A mine robot's wheel is kept pointing straight by an adjustable link beside its main arm. Wanted: the link's body.

- Inner end: welded to a hinge sleeve, Ø25.4, that lies across it.
- Outer end: closed by a welded plug that carries an M10 rod end. The plug's head is Ø25.4, and its inner face lies 301.5 mm from the sleeve's axis. Its spigot will be turned to fit the part.
- The rod end swivels and the sleeve hinges, so the link sees push and pull, about 450 N when the robot skids round.
- The robot is over its mass target, so save what you can.
- Wet, stony surroundings.
- Yearly need: four.

With a hinge at one end and a ball at the other, the part works almost purely along its length. A 25.4 mm tube with a 1.2 mm wall has 91 mm² of metal, so 450 N makes 5 MPa. Strength doesn't set the wall. A 2.1 mm wall would add about 0.15 kg to each link for nothing.

The diameter matches the sleeve and the plug's head, which gives even weld joints. I chose 304 stainless because it welds well in thin walls and stands the wet unpainted.

The inner end is coped to 12.7 mm radius to sit round the sleeve, and sawn off 6 mm from its axis so that no thin points remain. The outer end is cut square as the plug's seat. The length is 295.5 mm; the rod end takes up any error.

CAD program (FreeCAD, mm):

```python
"""Link tube."""

import math
import FreeCAD as App
import Part
from FreeCAD import Vector

TUBE_D = 25.4  # arm tubes
LINK_WALL = 1.2
AXLE_X = 560
TYRE_R = 200
CARRIER_UP = 15
CARRIER_BOLT = 54
HINGE_X = 172
HINGE_Z = 301
CROSS_X, CROSS_Z = AXLE_X - CARRIER_BOLT, TYRE_R + CARRIER_UP + CARRIER_BOLT  # centre of the rod end's ball, from the robot's middle and from the floor
ARM_L = math.hypot(CROSS_X - HINGE_X, CROSS_Z - HINGE_Z)
COPE = 6  # a coped tube ends this far from the axis that it meets
PLUG_HEAD = 4
ROD_END_OUT = 30
LINK_L = ARM_L - ROD_END_OUT - PLUG_HEAD


def coped_tube(wall, length, *copes):
    """Along X, from the hinge's axis. Each cope fits a tube that crosses along Y."""
    start = Vector(COPE, 0, 0)
    along = Vector(1, 0, 0)
    tube = Part.makeCylinder(TUBE_D / 2, length - COPE, start, along)
    tube = tube.cut(Part.makeCylinder(TUBE_D / 2 - wall, length - COPE, start, along))
    for x in copes:
        tube = tube.cut(Part.makeCylinder(TUBE_D / 2, 2 * TUBE_D, Vector(x, -TUBE_D, 0), Vector(0, 1, 0)))
    return tube.removeSplitter()


result = coped_tube(LINK_WALL, LINK_L, 0)
Part.show(result)
```
